- Closes the top of an electrical bay that holds 28 kV supplies, keeping out hands, lint and drips from the machine above.
- Fits an opening 415 x 1910 mm between four rails, each 30 mm high, and is welded to the two long ones.
- Datum: the opening's middle; x outboard, y to the rear.
- Leads and hoses pass up through it in five places, all at x = 177.5 mm:
  - y = -885 and -635: bundles of low-voltage leads, the second with a 6 mm air hose
  - y = 785: two high-voltage leads, which share their way with nothing else
  - y = 845 and 905: two 12 mm water hoses each
- Every passage is edged with a rubber grommet made for a 40 mm hole.
- It carries no load beyond its own weight.
- 150 a year.

This is a cover, so thin sheet is enough: 1.5 mm DC01, laser-cut, bent, and powder coated after welding.

A 20 mm rim on all four sides stiffens a panel almost 2 m long and gives the weld a face against the rails. The rim stands up, so the welder reaches it from above and the bay keeps a flat ceiling.

The panel measures 413 x 1908 mm, which leaves a gap of 1 mm on each side. At the full 415 x 1910 mm, a bent tray would have no gap to go into a welded frame. The grommets' lips still have 1 mm of flat to spare.

The rim alone doesn't keep drips out: its four corners are open by about 4.5 mm each way, or 5.5 mm with the gap, and its short sides are not welded. After coating, the whole joint between rim and rails is therefore closed with a bead of non-sag sealant, and the corners are filled from the flat up to the rim's top. Without it, water that the tray catches would run into the 28 kV bay.

The five passages let drips and lint in as well: the grommets are open round the leads and hoses, and their lips stand only 2.2 mm above the sheet, so water standing in the sealed tray would spill over them. Once the leads and hoses are in, each passage is packed with non-hardening, non-conducting sealing putty, heaped over the grommet's lip.

The five 40 mm holes are the tight spot. At 177.5 mm from the middle, a hole's edge is 9 mm from the panel's outer face, and the bend takes 4 mm of that. The grommet's lip, 4 mm wide, still lies on flat metal. The rear three holes are 60 mm apart, which leaves 20 mm of sheet between them and 12 mm between lips.

There is no 5 mm hole for an earth stud: the roof is earthed by its welds to the rails, and an unused hole would let drips in.

The model, in build123d, is of the bare sheet, without the sealant and the putty:

```python
"""Left bay roof. The origin is the opening's middle, on the panel's underside; x points inboard here, so the brief's x = 177.5 is -177.5."""

from build123d import *

THIN = 1.5
TRAY_R = 2.5
CAB_X = 1095
CAB_FRONT = 220
CAB_REAR = 2190
CAB_MID = (CAB_FRONT + CAB_REAR) / 2
BAR = 30  # square tube of the rails
MULLION_X = 635
BAY_L = CAB_REAR - CAB_FRONT - 2 * BAR
PANEL_RIM = 20
BAY_GAP = 1  # from the rim to the rails, on each side
BAY_W, BAY_X = CAB_X - MULLION_X - 1.5 * BAR, (CAB_X + MULLION_X - BAR / 2) / 2  # an electrical bay's opening: its width, and its middle across the machine
RISER_X, LEAD_WAYS, ANODE_WAY, HOSE_WAYS = 1035, {-1: (320, 570), 1: (320, 380, 750, 1600, 2110)}, 1990, (2050, 2110)  # holes in the bays' roofs: across from the machine's middle, and back from its front; -1 is the left bay
LEAD_HOLE = 40
UP = (0, 0, 1)
RIGHT = (1, 0, 0)
REAR = (0, 1, 0)
BASE = (Align.CENTER, Align.CENTER, Align.MIN)
CUT = Mode.SUBTRACT


def at(point, z=UP, x=None):
    """A place: its origin, and where its z and x axes point."""
    z = Vector(z)
    return Plane(origin=point, z_dir=z, x_dir=x or (REAR if abs(z.X) > 0.9 else RIGHT)).location


def bosses(d, points, along, length, mode=Mode.ADD):
    with Locations(*[at(p, along) for p in points]):
        Cylinder(d / 2, length, align=BASE, mode=mode)


def holes(d, points, along, depth):
    bosses(d, points, along, depth, CUT)


def span(size, middle=0):
    return middle - size / 2, middle + size / 2


def shifted(points, by, closed=False):
    """A polyline moved to its left."""
    points = [Vector(p) for p in points]
    lefts = [Vector(UP).cross(b - a).normalized() for a, b in zip(points, points[1:] + points[:closed])]
    pairs = zip(lefts[-1:] + lefts[:-1], lefts) if closed else zip(lefts[:1] + lefts, lefts + lefts[-1:])
    return [tuple(p + (m + n) * (by / (1 + m.dot(n))))[:2] for p, (m, n) in zip(points, pairs)]


def flange(a, b, height, t, relief=0, r=None):
    """A flange bent up from the edge a-b of a flat that lies on z = 0, to the left of that edge."""
    a, b, r = Vector(a), Vector(b), r or t
    way = (b - a).normalized()
    with BuildSketch(Plane(origin=b - way * relief, x_dir=way.cross(Vector(UP)), z_dir=-way)) as section:
        with Locations((0, r + t)):
            Circle(r + t)
            Circle(r, mode=CUT)
        Rectangle(r + t, r + t, align=Align.MIN, mode=Mode.INTERSECT)
        with Locations((r, r + t)):
            Rectangle(t, height - r - t, align=Align.MIN)
    extrude(section.sketch, amount=(b - a).length - 2 * relief, dir=-way)


def tray(outline, height, t):
    """A panel on z = 0 with a flange along every edge of its outline, which runs anticlockwise."""
    flat = shifted(outline, TRAY_R + t, closed=True)
    with BuildSketch() as face:
        Polygon(*flat, align=None)
    extrude(face.sketch, amount=t)
    for a, b in zip(flat, flat[1:] + flat[:1]):
        flange(a, b, height, t, 0.5, TRAY_R)


def quad(width, y0, y1):
    return [(s * width / 2, y) for s, y in ((-1, y0), (1, y0), (1, y1), (-1, y1))]


def roof_ways(s):
    return [(s * (RISER_X - BAY_X), y - CAB_MID) for y in LEAD_WAYS[s] + ((ANODE_WAY, *HOSE_WAYS) if s < 0 else ())]


s = -1

with BuildPart() as roof:
    tray(quad(BAY_W - 2 * BAY_GAP, *span(BAY_L - 2 * BAY_GAP)), PANEL_RIM, THIN)  # sealed to the rails all round, after coating
    holes(LEAD_HOLE, roof_ways(s), UP, THIN)

result = roof.part
```
